The rear wall of a robot's electronics cabinet must come off for service, hold two 80 mm fans that blow in, and let the warm air out again. Measured from the floor and the wall's middle, the opening is 404 mm wide and runs from 362 to 744 mm high; the frame's ledges lie 2 mm behind the outer face, with M4 threads 184 mm to each side at 442, 574 and 706 mm and 108 mm to each side at 730 mm. The fans, 90 g each, sit 560 mm up, at 15 and 115 mm to the left of the middle, with M4 threads 71.5 mm apart both ways; a finger must not get in (IP20), and 60 cabinets are built a year.

A flat wall full of openings is a job for the laser: every slot and hole comes in one cut, and no bend is needed. The sheet is 5052, 2 mm thick, so it lies flush with the frame, and it is powder-coated.

It measures 402 × 381 mm, which leaves a 1 mm seam at each side and 0.5 mm above and below. Eight 4.5 mm holes match the frame, and four more round each fan take its screws.

There are four grilles. Two lie over the fans; two more, 120 mm higher, are the outlets, since warm air rises and would otherwise have no way out. Each grille has seven slots, 44 to 74 mm long, which together follow the fan's round opening. The slots are 5 mm high, well under the 12.5 mm that IP20 allows, and 4 mm of metal between them keeps the sheet firm.

The model, in CadQuery:

```python
"""Fan panel, drawn lying flat: x runs along the wall from its middle, to the right as seen from outside; y is the height over the floor; the outer face is z = 0."""

import cadquery as cq

CABINET_W = 540
DECK_Z = 814
RIM_H = 70
SEAM = 68
SEAM_GAP = 1
PANEL_T = 2
PANEL_INSET, PANEL_ROWS, PANEL_TOP_ROW, END_TOP_SCREWS = 86, (706, 574, 442), 730, 108
FLOOR_Z = 357
FLOOR_T = 5
CLEAR = {2: 2.4, 2.5: 2.9, 3: 3.4, 4: 4.5, 5: 5.5, 6: 6.6, 8: 9, 10: 11}


def corners(x, y, at=(0, 0)):
    return [(at[0] + i * x, at[1] + j * y) for i, j in ((1, 1), (-1, 1), (-1, -1), (1, -1))]


FLOOR_TOP = FLOOR_Z + FLOOR_T
RIM_Z = DECK_Z - RIM_H
FAN_SPOTS, FAN_SCREWS = [(-115, 560), (-15, 560)], corners(35.75, 35.75)
OUTLET_RISE = 120  # the air leaves by two more grilles above the fans


def shifted(spots, at):
    return [(x + at[0], y + at[1]) for x, y in spots]


def panel_screws(length, top):
    return [(side * x, z) for side in (1, -1) for x, z in [(top, PANEL_TOP_ROW), *[(length / 2 - PANEL_INSET, z) for z in PANEL_ROWS]]]


def panel(length, top, fans=()):
    screws = panel_screws(length, top)
    for spot in fans:
        screws += shifted(FAN_SCREWS, spot)
    part = (
        cq.Workplane("XY")
        .moveTo(0, (RIM_Z + FLOOR_TOP) / 2)
        .rect(length - 2 * (SEAM + SEAM_GAP), RIM_Z - FLOOR_TOP - SEAM_GAP)
        .extrude(-PANEL_T)
        .edges("|Z")
        .fillet(1)
        .pushPoints(screws)
        .circle(CLEAR[4] / 2)
        .cutBlind(-PANEL_T)
    )
    grilles = [*fans, *shifted(fans, (0, OUTLET_RISE))]
    for row, width in zip(range(-3, 4), (44, 62, 72, 74, 72, 62, 44)):
        slot = cq.Sketch().rect(width, 5).vertices().fillet(2)
        part = part.pushPoints(shifted(grilles, (0, 9 * row))).placeSketch(slot).cutBlind(-PANEL_T)
    return part


result = panel(CABINET_W, END_TOP_SCREWS, FAN_SPOTS)
```
